This part carries two fine cloth screens in the mouth of a 50 mL tube (bore 27 to 28 mm, rim 29 to 31 mm outside) and gives a gloved hand 6 mm or more to hold beyond the rim. Heights are from its underside, on the tube's axis. The floor screen is an octagon 0.08 mm thick, 23.7 mm across flats and 24.9 mm across its rounded corners, lying at 0.51 mm. The side screen is a sleeve of the same cloth, about 23.4 mm across, from 1.0 to 13.3 mm, with a 1.5 mm wide seam to be hidden opposite the handhold. Every cloth edge must be sealed in by 1 mm or more, without glue. A plunger may press the floor's centre with 10 N. Neighbouring tubes stand 36 mm apart; a handhold may point to a free side. It meets buffers and 70% ethanol, is gamma sterilised, and 2,000,000 are needed yearly, from tools with two side slides at most.

Edges sealed without glue mean moulding the part round the cloth, so that plastic freezes in the weave. I choose radiation-stable medical polypropylene, which bears ethanol.

A 25.5 mm bottom ring drops freely into the smallest bore. The 31.8 mm flange still bridges a 28 mm bore when pushed aside. One side runs out to a tip 24 mm from the axis as the grip; a round flange that large would foul the next tube.

Four ribs join ring and collar and leave 8.7 mm high windows. Seen from above, they are parallel-sided so that two slides can draw out, and at least 2.5 mm wide, which covers the seam. At 10 N each carries 2.5 N, 1.9 mm off its centre: 13.6 MPa in bending.

The floor's edge sits at mid-height in a 1.1 mm ledge round a 20.5 mm opening, which holds the flats by 1.4 mm in the hot mould, cut 1.6% larger for shrinkage. An 0.8 mm blend at the bore's foot buries the sleeve's lower edge.

The model, in CadQuery:

```python
"""Frame."""

from math import cos, hypot, pi, radians, tan
import cadquery as cq

HEIGHT = 14.5
DRAFT = 2  # on the short walls of ring, mouth and flange
FLANGE_R = 15.9  # rests on the 29 to 31 mm rim of a 50 mL conical tube
FLANGE_T = 1.5
FLANGE_EDGE = 0.4
TIP_X = 24
TIP_R = 4
MOUTH_R = 12
MOUTH_H = 1.2  # down to the sleeve's upper edge
MOUTH_STEP = 0.25  # height of the slope from mouth to bore, left by the core's stop for the sleeve
MOUTH_EDGE = 0.2
COLLAR_R = 12.6
COLLAR_H = 1.5
COLLAR_BLEND = 0.3
WALL = 0.9  # of collar and ribs at their top
BORE_DRAFT = 0.5
RIBS = 4
RIB_FOOT_W = 2.8
RIB_TOP_W = 2.4
RING_R = 12.75  # hangs loose in the 27 to 28 mm mouth of a 50 mL conical tube
RING_H = 2.1
RING_EDGE = 1
SHOULDER_H = 0.7
SHOULDER_W = 0.4
FLOOR_R = 10.25  # clear floor screen
LEDGE_T = 1.1
LEDGE_FALL = 0.1  # the ledge drains to the screen
LEDGE_BLEND = 0.8  # closes over the sleeve's lower edge
MESH_T = 0.08  # two 38 um threads
DISC_LAP = 1.6  # of the floor's flats in the ledge
DISC_SIDES = 8
DISC_CORNER = 4.5
SLOPE = tan(radians(DRAFT))
TAPER = tan(radians(BORE_DRAFT))
SEAT_Z = HEIGHT - FLANGE_T
COLLAR_Z = SEAT_Z - COLLAR_H
SILL_Z = RING_H + SHOULDER_H
BAND_TOP = HEIGHT - MOUTH_H
BORE_R = COLLAR_R - WALL
DISC_Z = (LEDGE_T - MESH_T) / 2
DISC_R = FLOOR_R + DISC_LAP


def bore(z):
    """The point (r, z) on the basket's tapered bore."""
    return BORE_R - (BAND_TOP - z) * TAPER, z


def make_floor_mesh():
    # An octagon of the same cloth: its corners centre it in the mould, and the melt passes its flats
    # It is a little slack once the frame has shrunk round it, and is drawn flat, as cut
    return (
        cq.Workplane("XY")
        .polygon(DISC_SIDES, 2 * DISC_R / cos(pi / DISC_SIDES))
        .extrude(MESH_T)
        .edges("|Z")
        .fillet(DISC_CORNER)
        .rotate((0, 0, 0), (0, 0, 1), 180 / DISC_SIDES)
    )


def teardrop(plane, inset=0):
    """The flange's outline: a half circle, two tangent flanks and a round tip."""
    tip_x, step = TIP_X - TIP_R, FLANGE_R - TIP_R
    flank_y = (step**2 - tip_x**2) / (2 * step)  # centre of the upper flank, on the y axis
    reach = (TIP_R - inset) / hypot(tip_x, flank_y)
    x, y = tip_x + tip_x * reach, -flank_y * reach
    r = FLANGE_R - inset
    return (
        plane.moveTo(0, r)
        .threePointArc((-r, 0), (0, -r))
        .tangentArcPoint((x, -y), relative=False)
        .tangentArcPoint((x, y), relative=False)
        .tangentArcPoint((0, r), relative=False)
        .close()
    )


def rib():
    """A blade from the axis to the basket's wall, narrowing toward the top; the bore leaves its outer strip."""
    return (
        cq.Workplane("XZ")
        .polyline([(-RIB_FOOT_W / 2, RING_H), (RIB_FOOT_W / 2, RING_H), (RIB_TOP_W / 2, HEIGHT),
                   (-RIB_TOP_W / 2, HEIGHT)])
        .close()
        .extrude(RING_R)
        .intersect(cq.Workplane("XY").circle(COLLAR_R).extrude(COLLAR_Z))
    )


def moulding():
    """The frame as the mould forms it, cloth edges included."""
    # Flange: seat and grip
    seat = teardrop(cq.Workplane("XY", origin=(0, 0, SEAT_Z)))
    frame = (
        teardrop(seat.workplane(offset=FLANGE_T), FLANGE_T * SLOPE)
        .loft(ruled=True)
        .faces(">Z")
        .edges()
        .fillet(FLANGE_EDGE)
    )
    # Collar, which carries the sleeve's upper edge
    collar = cq.Workplane("XY", origin=(0, 0, COLLAR_Z)).circle(COLLAR_R).extrude(COLLAR_H)
    frame = (
        frame.union(collar)
        .edges(cq.selectors.NearestToPointSelector((0, 0, SEAT_Z)))
        .fillet(COLLAR_BLEND)
    )
    # Bottom ring, with a sloping shoulder
    heel = (RING_R - RING_H * SLOPE, 0)
    ring = (
        cq.Workplane("XZ")
        .polyline([(0, 0), heel, (RING_R, RING_H), (RING_R - SHOULDER_W, SILL_Z), (0, SILL_Z)])
        .close()
        .revolve(360, (0, 0, 0), (0, 1, 0))
        .faces("<Z")
        .edges()
        .fillet(RING_EDGE)
    )
    frame = frame.union(ring)
    # Ribs, one of them under the grip
    blade = rib()
    for i in range(RIBS):
        frame = frame.union(blade.rotate((0, 0, 0), (0, 0, 1), i * 360 / RIBS))
    # Inside: the floor's opening, the ledge round it, the tapered bore and the mouth
    ledge_r, corner = FLOOR_R + LEDGE_T / 2 * SLOPE, bore(LEDGE_T + LEDGE_FALL)
    inside = (
        cq.Workplane("XZ")
        .polyline([(0, 0), (ledge_r, 0), (FLOOR_R, LEDGE_T / 2), (ledge_r, LEDGE_T), corner, bore(BAND_TOP),
                   (MOUTH_R, BAND_TOP + MOUTH_STEP), (MOUTH_R + MOUTH_H * SLOPE, HEIGHT), (0, HEIGHT)])
        .close()
        .revolve(360, (0, 0, 0), (0, 1, 0))
        .edges(cq.selectors.NearestToPointSelector((0, 0, corner[1])))
        .fillet(LEDGE_BLEND)
    )
    return (
        frame.cut(inside)
        .edges(cq.selectors.NearestToPointSelector((0, 0, HEIGHT)))
        .fillet(MOUTH_EDGE)
    )


whole, floor = moulding(), make_floor_mesh()
# Plastic fills the sleeve's weave right through to the bore, so no room is cut for the sleeve
# Room taken by the floor's edge
result = whole.cut(floor.translate((0, 0, DISC_Z)))
```
